When a spraying drone is folded for the truck, each arm swings against the frame and something must keep it there until it is pulled free by hand. The arm is a 50 mm painted tube of an assembly weighing about 6 kg, most of which its hinge carries. Its axis comes to rest 66 mm out from the frame's flat outer face and runs along it to within about 6 degrees, 54 mm to one side of the nearer of two M4 threads, which are 16 mm apart in line with that offset. It arrives from outside, about 3 degrees off square to the face, from the side away from the threads. Two rubber pads, 8 x 20 x 3 mm, will touch the tube, one on each side; their 8 mm lie from 3 to 11 mm outward of its axis. The yearly need is 80,000, for use outdoors.

The arm arrives sideways, so I give it an open U with a flared mouth, turned 3 degrees to meet it. No lip has to snap over the tube. The jaws stand 27.3 mm from the axis, which leaves 2.3 mm for each 3 mm pad. That is at the tube's widest. The pads sit a little further out, so at rest only their inner edges are squeezed, by about 0.5 mm. To leave, the tube must squeeze both pads by 0.7 mm; this holds the arm, and a pull frees it.

PA6-GF30 is stiff enough for jaws that reach this far out, and moulding suits a profile with so many struts. The clip is 24 mm wide. Pockets from both sides leave a 3 mm web in the middle, with struts running from the jaws to the foot. This takes out much of the bulk, but the walls are not even: the struts are about 1.5 to 3 mm thick, the jaws about 5 mm and the foot 5.6 mm. Jaws and foot cool last, and some sink must be expected there.

The foot is 5.6 mm thick under the screws. Its two 4.5 mm holes are drilled afterwards because they lie across the direction in which the mould opens.

The model, in CadQuery:

```python
"""Arm clip.

x = 0 is the face on the frame, and x points outward. y runs from the screws toward the arm, with the nearer thread at y = 2. z = 0 is the middle of the width."""

import math
import cadquery as cq

CLIP_CENTRE = (66, 56)
CLIP_R = 27.3
CLIP_W = 24
CLIP_SCREWS = (-14, 2)
CLIP_FOOT = 5.6
CLIP_MOUTH = cq.Location((*CLIP_CENTRE, 0), (0, 0, 1), 3)  # the arm comes in from 3 degrees toward +y, away from the screws


def slope(degrees):
    return math.tan(math.radians(degrees))


def outline(corners, r=0, inset=0, z=0):
    """A closed wire through counterclockwise corners (x, y) or (x, y, radius), moved inward by inset."""
    points = [cq.Vector(c[0], c[1], 0) for c in corners]
    runs = []
    for k, p in enumerate(points):
        a = (p - points[k - 1]).normalized()
        b = (points[(k + 1) % len(points)] - p).normalized()
        turn = math.atan2(a.cross(b).z, a.dot(b))
        p = p + cq.Vector(0, 0, 1).cross(a + b).normalized() * (inset / math.cos(turn / 2))
        radius = corners[k][2] if len(corners[k]) > 2 else r
        if radius:
            radius -= inset * math.copysign(1, turn)
            back = radius * abs(math.tan(turn / 2))
            middle = p + (b - a).normalized() * (radius / math.cos(turn / 2) - radius)
            runs.append((p - a * back, middle, p + b * back))
        else:
            runs.append((p,))

    path = cq.Workplane("XY", origin=(0, 0, z)).moveTo(runs[0][0].x, runs[0][0].y)
    for k, run in enumerate(runs):
        if k:
            path = path.lineTo(run[0].x, run[0].y)
        if len(run) > 1:
            path = path.threePointArc(run[1], run[2])
    return path.close().val()


def prism(corners, z0, z1, draft, r=0):
    """The outline drawn from z0 to z1, narrowing by the draft."""
    wires = [outline(corners, r, 0, z0), outline(corners, r, abs(z1 - z0) * slope(draft), z1)]
    return cq.Workplane(obj=cq.Solid.makeLoft(wires, True))


x, y = CLIP_CENTRE
r, jaw = CLIP_R, 32

# One half of the width, drafted from the parting at z = 0
clip = prism(
    [
        (0, -22),
        (CLIP_FOOT, -22),
        (CLIP_FOOT, 9, 3),
        (40, y - jaw, 20),
        (x + 16, y - jaw, 1),
        (x + 13, y + jaw + 0.5, 1),
        (50.5, y + jaw, jaw),
        (0, 26, 6),
    ],
    0,
    CLIP_W / 2,
    1,
)

mouth = prism(
    [(-r, -r, r - 0.1), (11, -r), (20, -r - 6), (20, r + 6), (11, r), (-r, r, r - 0.1)],
    0,
    CLIP_W / 2,
    -1,
)
clip = clip.cut(cq.Workplane(obj=mouth.val().moved(CLIP_MOUTH)))

for cell in (
    [(3, 11), (36, 24.6), (3, 25.6)],
    [(5, 27.4), (38, 27), (57, 26.5), (57, 28.4), (45, 35), (38, 43)],
    [(4, 28.2), (37, 45.4), (35.5, 56), (39, 71)],
):
    clip = clip.cut(prism(cell, CLIP_W / 2, 1.5, 1, r=0.9).edges("<Z").fillet(0.7))

clip = clip.mirror("XY", union=True)

# Screw holes through the foot
screws = (
    cq.Workplane("YZ", origin=(-1, 0, 0))
    .pushPoints([(y, 0) for y in CLIP_SCREWS])
    .circle(4.5 / 2)
    .extrude(CLIP_FOOT + 2)
)
result = clip.cut(screws)
```
